We need the visible front rim of a wall clock: pale, deep and rounded, at most 550 mm across and 65 mm off the wall. Take z = 0 at the wall and radii from the centre.

It holds a glass disc 457 mm across (±0.5) and 2 mm thick, lying from z = 47 to 49 and pressed forward with about 50 N. The opening should match the case's inner wall, radius 222.

The case's flange, radius 243.8, has its front face at z = 45. Eight 2.9 mm tapping screws come through it at radius 236, the first at 22.5°, and reach z = 55.5. Foam pads on the flange lie inside radius 227.6.

The clock ships at -20 to +40 °C. Owners hang it by feel: if the 8 mm head of the wall screw ends up inside the rim, the rim should catch on it. Make 20,000 a year.

A rim this deep has to be hollow to stay light, so I mould it in ABS with walls of about 2.5 mm and spray it. It is 500 mm across and 59 mm deep, and its skirt slopes nearly 4 degrees, which frees it from the tool.

The pane laps the opening by 6.5 mm and rests on a 2.5 mm lip. A thin ring with a lead-in centres it and leaves 1.3 mm all round, because at -20 °C the ABS closes in by about 0.65 mm more than the glass.

Eight bosses end on the flange at z = 45. Their pilots run to z = 56.5, 1 mm past the screw tips. They stand clear of the skirt on 1.4 mm ribs, to keep sink marks off its painted face.

Inside the rear edge a bead about 1 mm high hooks behind a stray screw head. It stretches the skirt by only 1 / 247 = 0.4% as it strips off the core.

CAD program (FreeCAD, mm):

```python
"""Bezel."""

import math

import FreeCAD as App
import Part
from FreeCAD import Vector

WALL = 2.5
RIB = 1.4
ROOT_FILLET = 0.6
RIB_DRAFT = 0.5
OUTER_R, SHOULDER_R, OPENING_R = 250, 246.5, 222
SHOULDER_Z, DEPTH, LEDGE = 54, 59, 2
CROWN_R = (SHOULDER_R + OPENING_R) / 2
GLASS_R, GLASS_T, GLASS_Z, GLASS_ROOM, LEAD_IN = 228.5, 2, 47, 1.2, 1.5
LIP_Z, REBATE_Z, REBATE_R = GLASS_Z + GLASS_T, GLASS_Z - LEAD_IN, GLASS_R + GLASS_ROOM
CATCH = 1  # a bead inside the skirt, which hooks behind a wall screw that has missed the keyhole and strips off the core
FLANGE_Z = 45
BOSS_D = 6.2
PILOT_D = 2.4
SCREW_R = 236
CASE_SCREWS = (22.5, 360, 8)  # start angle, angle, count

ORIGIN, AXIS = Vector(0, 0, 0), Vector(0, 0, 1)
start, angle, count = CASE_SCREWS
draft = math.tan(math.radians(RIB_DRAFT))


def polyline(points):
    return Part.makePolygon([Vector(r, 0, z) for r, z in points])


def arc(*points):
    return Part.Arc(*[Vector(r, 0, z) for r, z in points]).toShape()


def revolve(wire):
    return Part.Face(wire).revolve(ORIGIN, AXIS, 360)


def polar_array(shape):
    return [shape.rotated(ORIGIN, AXIS, i * angle / count) for i in range(count)]


section = Part.Wire([
    arc((SHOULDER_R - LEDGE, SHOULDER_Z), (CROWN_R, DEPTH), (OPENING_R + LEDGE, SHOULDER_Z)),
    polyline([
        (OPENING_R + LEDGE, SHOULDER_Z),
        (OPENING_R + 0.2, SHOULDER_Z),
        (OPENING_R, LIP_Z),
        (OPENING_R + WALL, LIP_Z),
    ]),
    arc((OPENING_R + WALL, LIP_Z), (CROWN_R, DEPTH - WALL), (SHOULDER_R - WALL + 0.2, LIP_Z)),
    polyline([
        (SHOULDER_R - WALL + 0.2, LIP_Z),
        (OUTER_R - WALL - 0.1, 2 * CATCH),
        (OUTER_R - WALL - CATCH, CATCH),
        (OUTER_R - WALL - CATCH / 2, 0),
        (OUTER_R, 0),
        (SHOULDER_R, SHOULDER_Z),
        (SHOULDER_R - LEDGE, SHOULDER_Z),
    ]),
])
bezel = revolve(section)
# The innermost and outermost edges of the ledges
ledge_edges = [
    e
    for e in bezel.Edges
    if isinstance(e.Curve, Part.Circle)
    and abs(e.Curve.Center.z - SHOULDER_Z) < 0.1
    and not OPENING_R + LEDGE / 2 < e.Curve.Radius < SHOULDER_R - LEDGE / 2
]
bezel = bezel.makeFillet(ROOT_FILLET, ledge_edges)

# The ring that the glass stands in, with its lead-in
ring = revolve(
    polyline([
        (REBATE_R, DEPTH - WALL),
        (REBATE_R + 0.1, GLASS_Z),
        (REBATE_R + 0.6, REBATE_Z),
        (REBATE_R + RIB - 0.1, REBATE_Z),
        (REBATE_R + RIB, DEPTH - WALL),
        (REBATE_R, DEPTH - WALL),
    ])
)

# Screw bosses, and ribs that tie them to that ring and to the skirt
boss_h = DEPTH - FLANGE_Z
boss = Part.makeCone(BOSS_D / 2 - boss_h * draft, BOSS_D / 2, boss_h, Vector(SCREW_R, 0, FLANGE_Z))
rib_length = OUTER_R - GLASS_R
rib_start = REBATE_R + RIB / 2
rib_top = RIB / 2
rib_bottom = RIB / 2 - (DEPTH - REBATE_Z) * draft
rib = Part.Face(
    Part.makePolygon([
        Vector(rib_start, -rib_bottom, REBATE_Z),
        Vector(rib_start, rib_bottom, REBATE_Z),
        Vector(rib_start, rib_top, DEPTH),
        Vector(rib_start, -rib_top, DEPTH),
        Vector(rib_start, -rib_bottom, REBATE_Z),
    ])
).extrude(Vector(rib_length, 0, 0))

# They end within the wall, under the arc of the crown
rise = DEPTH - SHOULDER_Z
arc_r = ((CROWN_R - OPENING_R - LEDGE) ** 2 + rise**2) / (2 * rise)
within = Part.makeTorus(CROWN_R, arc_r - WALL / 2, Vector(0, 0, DEPTH - arc_r), AXIS)
support = boss.fuse(rib).common(within)

pilot_h = DEPTH - WALL - FLANGE_Z
pilot = Part.makeCone(PILOT_D / 2, PILOT_D / 2 - pilot_h * draft, pilot_h, Vector(SCREW_R, 0, FLANGE_Z))

result = bezel.multiFuse([ring] + polar_array(support)).cut(polar_array(pilot)).removeSplitter()
# The first screw is on the X axis until here
result = result.rotated(ORIGIN, AXIS, start)
Part.show(result)
```
